The top surface of a motion platform that tilts and shakes satellite antennas of up to 500 kg.

Datum: the deck's centre, on its underside.

- A rim stands under the edge, 1060 mm square outside with R50 corners.
- Under the middle lies a 20 mm plate of S355 steel with twelve M12 threads on a 320 circle, one every 30° from the x axis.
- Under each corner lies a 12 mm steel pad with an M12 thread at (±450, ±450).
- Ribs also meet the underside. All these are welded to the deck.
- Payloads stand on the deck and are bolted through it, on the circle or at the corners. A foot presses with 1.2 kN level and 1.9 kN at full tilt.
- Every kilogram here is moved by the drives.
- Outdoors; 30 a year.

Wherever a payload is bolted down, thick steel lies directly underneath. The deck only passes the pressure through, so it doesn't have to bend under a foot. That lets it be a 3 mm sheet of 26 kg. A 20 mm plate of this size would weigh 176 kg.

The sheet still works: welded to rim and ribs, it forms their top flange and keeps the frame square. I use S355, the same grade as the plate under it, so that the weld between them joins like to like.

The outline matches the rim, 1060 mm square with R50 corners, and leaves no lip.

Sixteen plain holes of 13.5 mm sit over the threads: twelve on the circle and four at the corners. Being 1.5 mm over the screw, they forgive some shift when the frame is welded. All of it is cut in one laser run from flat sheet, with no bends.

The model, in OpenSCAD:

```openscad
// Deck.

$fn = 96;

CLEARANCE_12 = 13.5;

// The corners of a centred square, from its half size.
function four(x) = [[x, x], [-x, x], [-x, -x], [x, -x]];

function on_circle(diameter, count, start = 0) =
    [for (k = [0 : count - 1])
        let (angle = start + 360 * k / count)
        diameter / 2 * [cos(angle), sin(angle)]];

DECK_W = 1060;
DECK_R = 50;
DECK_T = 3;
PAYLOAD_CIRCLE = 320;
PAYLOAD_HOLES = on_circle(PAYLOAD_CIRCLE, 12);
PAYLOAD_FOOT = 450;

module deck() {
    linear_extrude(DECK_T)
        difference() {
            offset(r = DECK_R)
                square(DECK_W - 2 * DECK_R, center = true);
            for (p = concat(PAYLOAD_HOLES, four(PAYLOAD_FOOT)))
                translate(p)
                    circle(d = CLEARANCE_12);
        }
}

deck();
```
